Three wires, each 1.2 mm across and lying side by side, leave a waterproof case through its end wall, and this part has to seal them and guard them where they bend. The wall is 2.0 mm thick. Its notch is 5.2 mm wide and 2.8 mm high, open at the bottom, where a cover closes it along the seam. The seam's gasket, 0.5 mm wide, crosses the notch in a groove that lies 0.5 to 1.2 mm in from the outside and reaches 0.5 mm above the seam. Outside, the car leaves a slot 8 mm wide. Expect immersion to 1 m, mud, tugs on the wires and 60 °C. We build 100,000 cases a year, each with one lead.

Wall, wires and gasket all have to seal on this one piece, so it must be soft: NBR, compression moulded round a blade that leaves the wires' passage.

The neck is 5.5 x 3.1 mm, which is 0.15 mm over the notch on every side, and the cover squeezes it when the case closes. A groove 0.7 mm wide across its underside carries the gasket over the notch, so the seam's seal is not broken there.

The passage is three joined holes of 1.0 mm at 1.2 mm pitch. Each grips its wire by 0.2 mm on the diameter, and silicone seals the lead in the boot.

Flanges 6.3 x 3.8 mm and 1 mm thick stand inside and outside the wall, so a tug cannot pull the boot through. They pass the 8 mm slot. A nose 1.5 mm long beyond the outer flange supports the wires where they start to bend.

The model, in CadQuery:

```python
"""Cable boot. x = 0 is the outside of the end wall, and z = 0 the middle of the wires, 1.4 mm above the seam; the neck fills the notch between two flanges."""

import cadquery as cq

CASE_W = 16.8
LOW_SEAM = 6.1
WALL = 1.15
LAND, REBATE_H = 0.5, 0.5  # the cover seats on the land; the gasket lies inside it, half in the cover and half in the wall above
LIP_PLAY = 0.05
LIP_T = 0.8
LIP_OUT = WALL + LIP_PLAY
BODY_WALL = LIP_OUT + LIP_T
EDGE_R = 0.2
WIRE_D, LEAD_Z = 1.2, 7.5
NOTCH_W, NOTCH_H, BOOT_SQUEEZE, BOOT_GRIP = 5.2, 2.8, 0.15, 0.1
FLANGE_W, FLANGE_H, FLANGE_T, FLANGE_R = 6.3, 3.8, 1.0, 0.5
NOSE_W, NOSE_T, NOSE_L = 5.0, 2.7, 1.5


def boot_way():
    """The passage of the three cores through the boot."""
    cores = (
        cq.Workplane("YZ")
        .rarray(WIRE_D, 1, 3, 1)
        .circle(WIRE_D / 2 - BOOT_GRIP)
        .extrude(CASE_W, both=True)
    )
    web = cq.Workplane("YZ").rect(2 * WIRE_D, WIRE_D / 3).extrude(CASE_W, both=True)
    return cores.union(web)


def flange(x):
    return (
        cq.Workplane("YZ", origin=(x, 0, 0))
        .rect(FLANGE_W, FLANGE_H)
        .extrude(FLANGE_T)
        .edges("|X")
        .fillet(FLANGE_R)
    )


neck = cq.Workplane("YZ").rect(NOTCH_W + 2 * BOOT_SQUEEZE, NOTCH_H + 2 * BOOT_SQUEEZE).extrude(-BODY_WALL - LIP_PLAY)

# carries the gasket's groove across the notch
groove = cq.Workplane("XY").box(LIP_OUT - LAND, FLANGE_W, NOTCH_H).translate(
    (-(LAND + LIP_OUT) / 2, 0, LOW_SEAM + REBATE_H - LEAD_Z - NOTCH_H / 2)
)

nose = (
    cq.Workplane("YZ", origin=(FLANGE_T, 0, 0))
    .rect(NOSE_W, NOSE_T)
    .extrude(NOSE_L)
    .edges("|X")
    .fillet(2 * FLANGE_R)
    .faces(">X")
    .edges()
    .fillet(2 * EDGE_R)
)

boot = (
    neck.cut(groove)
    .union(flange(0))
    .union(flange(-BODY_WALL - LIP_PLAY - FLANGE_T))
    .union(nose)
    .cut(boot_way())
)

result = boot
```
